The pinion that drives a servo's output gear is yours to design. It turns freely on a fixed steel pin of 1.99 mm, at up to 280 rpm, in grease.

Zero is the thrust face under it, and heights go up. The thrust face above is at 7.10; leave about 0.2 mm of float in all. The output gear has 37 teeth, module 0.4, shift -0.45, 9.8 mm away, from 0.10 to 4.60, and the ratio is 37:12. A flat wheel 2.1 mm thick has to be fixed on the upper end, above 4.85, and brings in the torque. On the side away from the output gear, a rotating bell comes within 3.5 mm of the axis below that wheel.

The worst load is at stall: 292 N at the output gear's teeth, with 0.74 N m coming through the wheel. We build 5,000 servos a year with one of these in each.

Twelve teeth at module 0.4 follow from the ratio and the centre distance. With a shift of +0.45 the root is 4.16 mm, which leaves a rim of 1.08 mm round the 2 mm bore, or 1.2 tooth depths. The tips are turned to 5.9 mm to keep a land on them, and clear the bell by 0.55 mm.

The pinion is 6.9 mm long. Its lower 4.8 mm carries full teeth and covers the whole width of the output gear. On the upper 2.1 mm the same teeth are turned down to 5.2 mm, with a 0.2 mm lead-in. A wheel broached to match presses on there, against the step, and the teeth carry the 0.74 N m.

I estimate 1,860 MPa on the flanks at stall, so the steel is 16MnCr5, case-hardened to 60 HRC over a tough core. It is turned and reamed from bar, hobbed, hardened and ground to length, since its length sets the float. Hardening and the pressed-on wheel can use up the bore's 0.01 mm of play on the pin, so the bore is lapped back to 2 mm once the wheel is on.

The part in build123d (millimetres):

```python
"""Third pinion, drawn upside down: z = 0 is its upper end, which takes the wheel, and z runs down from there."""

from math import acos, cos, pi, radians, sin, tan
from typing import NamedTuple
from build123d import *

class Teeth(NamedTuple):
    module: float
    count: int
    shift: float
    backlash: float  # taken off the tooth; least at the output, where it counts most
    topped_d: float = 0  # a pinion's tips are turned down to leave a land of 0.25 module or more

    @property
    def pitch_d(self):
        return self.module * self.count

    @property
    def tip_d(self):
        return self.topped_d or self.module * (self.count + 2 + 2 * self.shift)

    @property
    def root_d(self):
        return self.module * (self.count - 2.5 + 2 * self.shift)


PINION_1 = Teeth(0.3, 12, 0.45, 0.015, 4.4)
PINION_2 = Teeth(0.3, 10, 0.4, 0.015, 3.8)
PINION_3 = Teeth(0.4, 12, 0.45, 0.01, 5.9)
PRESSURE_ANGLE = 20
STUB = {PINION_1: (3.9, 3.2), PINION_2: (3.3, 2.55), PINION_3: (5.2, 4.2)}
STUB_LEAD = 0.2
PIN_HOLE_D = 2
WHEEL_3_W = 2.1
PINION_3_L = 6.9


def polar(radius, angle):
    return radius * cos(angle), radius * sin(angle)


def half_tooth(teeth, radius):
    """Half the angle that an involute tooth spans at this radius."""
    involute = lambda a: tan(a) - a
    angle, pitch_r = radians(PRESSURE_ANGLE), teeth.pitch_d / 2
    base_r = pitch_r * cos(angle)
    thick = teeth.module * (pi / 2 + 2 * teeth.shift * tan(angle)) - teeth.backlash
    return thick / teeth.pitch_d + involute(angle) - involute(acos(min(base_r / radius, 1)))


def gear_outline(teeth, tip_d=None):
    """Involute spur teeth, the first on +x."""
    root_r, tip_r = teeth.root_d / 2, (tip_d or teeth.tip_d) / 2
    foot_r = max(root_r, teeth.pitch_d / 2 * cos(radians(PRESSURE_ANGLE)))
    radii = [foot_r + (tip_r - foot_r) * k / 4 for k in range(5)]
    step, edges = 2 * pi / teeth.count, []
    for middle in (k * step for k in range(teeth.count)):
        rise, fall = ([polar(r, middle + side * half_tooth(teeth, r)) for r in radii] for side in (-1, 1))
        root = [polar(root_r, middle + turn) for turn in (half_tooth(teeth, root_r), step / 2, step - half_tooth(teeth, root_r))]
        edges += [Edge.make_spline([Vector(p) for p in flank]) for flank in (rise, fall)]
        edges += [Edge.make_three_point_arc(rise[-1], polar(tip_r, middle), fall[-1]), Edge.make_three_point_arc(*root)]
        if foot_r > root_r:
            edges += [Edge.make_line(fall[0], root[0]), Edge.make_line(polar(root_r, middle - half_tooth(teeth, root_r)), rise[0])]
    face = Face(Wire(edges))
    return face if face.normal_at().Z > 0 else -face


def turned(profile, mode=Mode.ADD):
    """Revolves a closed profile of (diameter, z) about z, in the part being built."""
    return revolve(Face(Wire.make_polygon([(d / 2, 0, z) for d, z in profile])), Axis.Z, mode=mode)


def stub_profile(teeth, stub_l):
    """A pinion's turned-down end, with its lead-in, as (diameter, z)."""
    stub_d = STUB[teeth][0]
    return [(stub_d - 2 * STUB_LEAD, 0), (stub_d, STUB_LEAD), (stub_d, stub_l), (teeth.tip_d, stub_l)]


def toothed(teeth, width, stub_l):
    """A pinion's teeth, turned down from z = 0 to take the wheel."""
    with BuildPart(mode=Mode.PRIVATE) as part:
        extrude(gear_outline(teeth), width)
        turned([*stub_profile(teeth, stub_l), (2 * teeth.tip_d, stub_l), (2 * teeth.tip_d, 0)], Mode.SUBTRACT)
    return part.part


with BuildPart() as part:
    add(toothed(PINION_3, PINION_3_L, WHEEL_3_W))
    Hole(PIN_HOLE_D / 2)

result = part.part
```
